- Carries the grip of a hand winch and slides through a block on the drive hexagon, so that its reach can be changed.
- Datum: the point on the arm opposite the shaft's axis at the longest setting.
- Block: slot of 19.3 × 6.6 mm, reaching 29.5 mm to each side of the datum. A thumbscrew presses on the arm's outer edge.
- Hexagon: the arm's inner edge runs 14.4 mm from the shaft's axis, in a groove behind a corner. The corner reaches 16.2 mm and is 7 mm wide at the arm's edge. This keeps the crank on.
- Grip: its spindle has a 10 mm tail to pass through the arm, 271 mm from the datum.
- Nothing may swing outside 320 mm radius.
- The crank must still lock at 100 mm radius or less, and come off by hand at a shorter setting. The arm must not slide out past its longest setting.
- Hand force: 180 N.
- Outdoors. Output: 3,000 a year.

The slot suits stock flat bar of 3/4 × 1/4 in, so the arm is a sawn length with notches and two holes. At the block's edge, 180 N × 241.5 mm bends it with 43 Nm. Over a section modulus of 384 mm³ that is 113 MPa, which C45 carries easily.

The bar is 324 mm long. It ends 16 mm past the grip's hole, where its outer corner swings at 289 mm.

To release the crank, the edge must clear the hexagon's corner. A notch 2.3 mm deep moves the edge out to 16.7 mm, against the corner's 16.2 mm. It is 14 mm long, so the user need not hit the place exactly. I put it 225 mm from the datum: the crank comes off at 52 mm radius and still locks at 65 mm. Both edges are notched, so the arm can enter the block from either side.

A 4 mm hole near the tail takes a cross pin, which meets the block at the longest setting.

The model, in OpenSCAD:

```openscad
// Crank arm.

$fn = 96;

IN = 25.4;
EPS = 0.01;

BLOCK_R = 29.5;
ARM_W = 3 / 4 * IN;
ARM_T = IN / 4;
ARM_TAIL = -37;
ARM_TOP = 287;
GRIP_AT = 271;
// opposite the hexagon, a notch lets the crank come off
ARM_NOTCH_AT = 225;
ARM_NOTCH_L = 14;
ARM_NOTCH_DEPTH = 2.3;
TAIL_PIN_D = 4;
TAIL_PIN_AT = -BLOCK_R - TAIL_PIN_D / 2;
RIVET_D = 10;

module arm() {
    linear_extrude(ARM_T)
        difference() {
            translate([-ARM_W / 2, ARM_TAIL])
                square([ARM_W, ARM_TOP - ARM_TAIL]);
            for (x = [-ARM_W / 2, ARM_W / 2])
                translate([x, ARM_NOTCH_AT])
                    square([2 * ARM_NOTCH_DEPTH, ARM_NOTCH_L], center = true);
            translate([0, GRIP_AT])
                circle(RIVET_D / 2 + 0.05);
            translate([0, TAIL_PIN_AT])
                circle(TAIL_PIN_D / 2);
        }
}

arm();
```
